- Shields the right side of a quadcopter's circuit boards from blows and grass. It must lift off for repairs.
- Datum: the boards' centre, at the height of the arms' upper faces. Right is -x, the tail +y.
- Hexagon standoffs, 5 mm across flats, at (-11.7, -30.5) and (-11.7, +30.5). Their tops, and the underside of the top plate, are at 22.5 mm.
- A frame plate lies from 0 to 2.5 mm up. The rear standoff stands on it; the front one passes ahead of it.
- Boards reach out to x = -21.5.
- Two flat bundles of three 1.8 mm motor wires, already soldered, leave over the arms near (-23, ±21), up to 9 mm high. Inside, the outermost wire of each runs beside the boards from y = ±15 to ±10, out to x = -23.5.
- Under the wires, a round nut of 6.3 mm stands on the frame plate at (-21.9, -20.4) and at (-24.4, 21), up to 4 mm high; its screw ends at 4.5 mm.
- A USB-C plug, 12.35 x 6.5 mm, enters from the side at y = 0, about 16 mm up.
- Knocks from any side, 0 to 35 °C. 300 a year.

The guard has to give and spring back, so I mould it in TPU, with a 3 mm wall. The wall bends round the boards from one standoff to the other, and its outer face is at x = -26.9, which leaves 2.4 mm to the boards, but only 0.4 mm to the outermost motor wires. A knock on the side presses on those wires first, and so on their solder joints. The wall must move out by 1.5 mm, with SIDE_X at 28.4, which leaves the wires 1.9 mm.

It needs no screws. A sleeve at each end slides over a standoff. The bores are round and start at 5.75 mm, just under the 5.77 mm across the hexagon's corners, and narrow upward with the draft. They grip however the standoff is turned. The wall stands 0.1 mm above the standoffs, so the top plate presses it down.

The wires are already soldered, so their two ports are open at the bottom and the guard drops over them. Each is 12 mm wide and has a hood outside. As drawn, the side of the rear port clears the nut by only 0.15 mm; the port moves out with the wall, and then clears it by 1.2 mm. The port sides lean 3.5°, so that the mould halves can shut on each other there; wall, sleeves and hoods have 0.6°.

The USB notch is open at the top, 13 mm wide at its floor and 15 mm above. The foot is cut away to step over the frame plate.

CAD program (CadQuery, mm):

```python
"""Right guard. The brief's datum lies at (0, STACK_Y, UPPER_Z) here, which is (0, -2, 10.5)."""

import math
import cadquery as cq

STACK_Y = -2
POST_X = 11.7
POST_NEAR = 30.5
LONG_POST = 28
ARM_T = 5.5
UPPER_T = 2.5
ARM_Z = 5
UPPER_Z = ARM_Z + ARM_T
DECK_Z = UPPER_Z + UPPER_T
TOP_Z = ARM_Z + LONG_POST
UPPER_EDGE = [(0, -20.5, 3), (9, -20.5, 3), (22.1, -29.9, 4.5), (28.6, -21.9, 4.5), (19, -11, 8), (19, 7, 8), (31.2, 17.8, 4.5), (25.2, 26.3, 4.5),
              (18, 24, 4), (15.7, 34, 10), (15.7, 73.5, 3.6), (4, 73.5, 1), (4, 67, 2), (0, 67, 0)]
FIT, SOFT_DRAFT, SHUT_DRAFT, LEAD_IN, SQUEEZE = 0.2, 0.6, 3.5, 0.5, 0.1
SIDE_X, SIDE_WALL, SIDE_CORNER, SIDE_TOP = 26.9, 3, 17.4, TOP_Z + SQUEEZE
SLEEVE_D, SLEEVE_TOP, POST_BORE = 9.2, 24, 5.75
PORT_W, PORT_Z, HOOD_T, HOOD_OUT = 12, 19.6, 1.3, 1.4
USB_NOTCH = (15, 13, 23)  # width at the top and at the floor, height of the floor; for a USB-C plug of 12.35 x 6.5


def outline(rows):
    """A closed wire at UPPER_Z through rows of (x, y, corner radius)."""
    corners = []
    for k, (x, y, r) in enumerate(rows):
        here = cq.Vector(x, y)
        a, b = (cq.Vector(*rows[(k + j) % len(rows)][:2]) - here for j in (-1, 1))
        corners.append((here, a, b, r / math.tan(a.getAngle(b) / 2)))
    ends = []
    for k, (here, a, b, back) in enumerate(corners):
        back *= min(1, *(0.98 * side.Length / (back + corners[(k + j) % len(rows)][3]) for side, j in ((a, -1), (b, 1))))
        ends.append((here + a.normalized() * back, here + b.normalized() * back))
    path = cq.Workplane("XY", origin=(0, 0, UPPER_Z)).moveTo(ends[0][1].x, ends[0][1].y)
    for p, q in ends[1:] + ends[:1]:
        path = path.lineTo(p.x, p.y).tangentArcPoint((q.x, q.y), relative=False)
    return path.close()


def about_y(half):
    """The whole outline from its half at +X."""
    half = [row for row in half if row[0]]
    return outline(half + [(-x, y, r) for x, y, r in reversed(half)])


def post_bore(end, bottom):
    """Round, so that it grips the corners of a standoff however that is turned."""
    r, height = POST_BORE / 2, SIDE_TOP - bottom
    return (
        cq.Workplane("XZ", origin=(-POST_X, STACK_Y + end * POST_NEAR, 0))
        .polyline([(0, bottom), (r + LEAD_IN, bottom), (r, bottom + LEAD_IN),
                   (r - height * math.tan(math.radians(SOFT_DRAFT)), SIDE_TOP), (0, SIDE_TOP)])
        .close()
        .revolve(360, (0, 0), (0, 1))
    )


def post_disc(end, diameter):
    """A circle round a standoff, at UPPER_Z."""
    return cq.Workplane("XY", origin=(-POST_X, STACK_Y + end * POST_NEAR, UPPER_Z)).circle(diameter / 2)


WALL_TIP, WALL_CORNER = cq.Vector(POST_X + 2.9, POST_NEAR - 1.7), cq.Vector(SIDE_X, SIDE_CORNER)  # the slanted wall of a side guard, from the stack
WALL_WAY = (WALL_CORNER - WALL_TIP).normalized()


def port_place(end):
    """On the outside of a slanted wall, at its foot: X runs along the wall."""
    middle = WALL_CORNER - WALL_WAY * (PORT_W / 2 + HOOD_T - 0.6)
    return cq.Location(cq.Plane(
        origin=(-middle.x, STACK_Y + end * middle.y, UPPER_Z),
        xDir=(-WALL_WAY.x, end * WALL_WAY.y, 0),
        normal=(0, 0, 1),
    ))


def side_wall():
    """A wall round the stack from standoff to standoff, with a hood over each arm."""
    inward = cq.Vector(WALL_WAY.y, -WALL_WAY.x) * SIDE_WALL
    inner = WALL_TIP + inward + WALL_WAY * ((SIDE_X - SIDE_WALL - WALL_TIP.x - inward.x) / WALL_WAY.x)
    rear = [(inner, 1), (WALL_TIP + inward, 1), (WALL_TIP, 1), (WALL_CORNER, 2)]
    hood = (
        cq.Workplane("XY")
        .rect(PORT_W + 2 * HOOD_T, 2 * HOOD_OUT)
        .extrude(PORT_Z + HOOD_T - UPPER_Z, taper=SOFT_DRAFT)
        .faces(">Z").edges("|Y").fillet(1 + HOOD_T)
    )
    wall = outline(
        [(-p.x, STACK_Y + end * p.y, r) for end in (1, -1) for p, r in rear[::end]]
    ).extrude(SIDE_TOP - UPPER_Z, taper=SOFT_DRAFT)
    for end, top in ((-1, SLEEVE_TOP), (1, SIDE_TOP)):
        wall = wall.union(post_disc(end, SLEEVE_D).extrude(top - UPPER_Z, taper=SOFT_DRAFT))
        wall = wall.union(cq.Workplane(obj=hood.val().moved(port_place(end))))
    # way in to the USB socket
    top, floor, z = USB_NOTCH
    notch = (
        cq.Workplane("YZ", origin=(-SIDE_X, STACK_Y, z))
        .polyline([(-floor / 2, 0), (floor / 2, 0), (top / 2, SIDE_TOP - z), (-top / 2, SIDE_TOP - z)])
        .close()
        .extrude(SIDE_WALL)
    )
    return wall.cut(notch)


def wire_port():
    """Its sides lean enough for the halves of the mould to shut on each other."""
    return (
        cq.Workplane("XY")
        .rect(PORT_W, 2 * (SIDE_WALL + 1.5))
        .extrude(PORT_Z - UPPER_Z, taper=SHUT_DRAFT)
        .faces(">Z").edges("|Y").fillet(1)
    )


def make_right_guard():
    guard, port = side_wall(), wire_port()
    for end, bottom in ((-1, UPPER_Z), (1, DECK_Z)):
        guard = guard.cut(cq.Workplane(obj=port.val().moved(port_place(end))))
        guard = guard.cut(post_bore(end, bottom))
    # it steps over the upper plate
    plate = about_y(UPPER_EDGE).offset2D(FIT).extrude(UPPER_T)
    return guard.cut(plate.union(post_disc(1, SLEEVE_D + 2 * FIT).extrude(UPPER_T)))


result = make_right_guard()
```
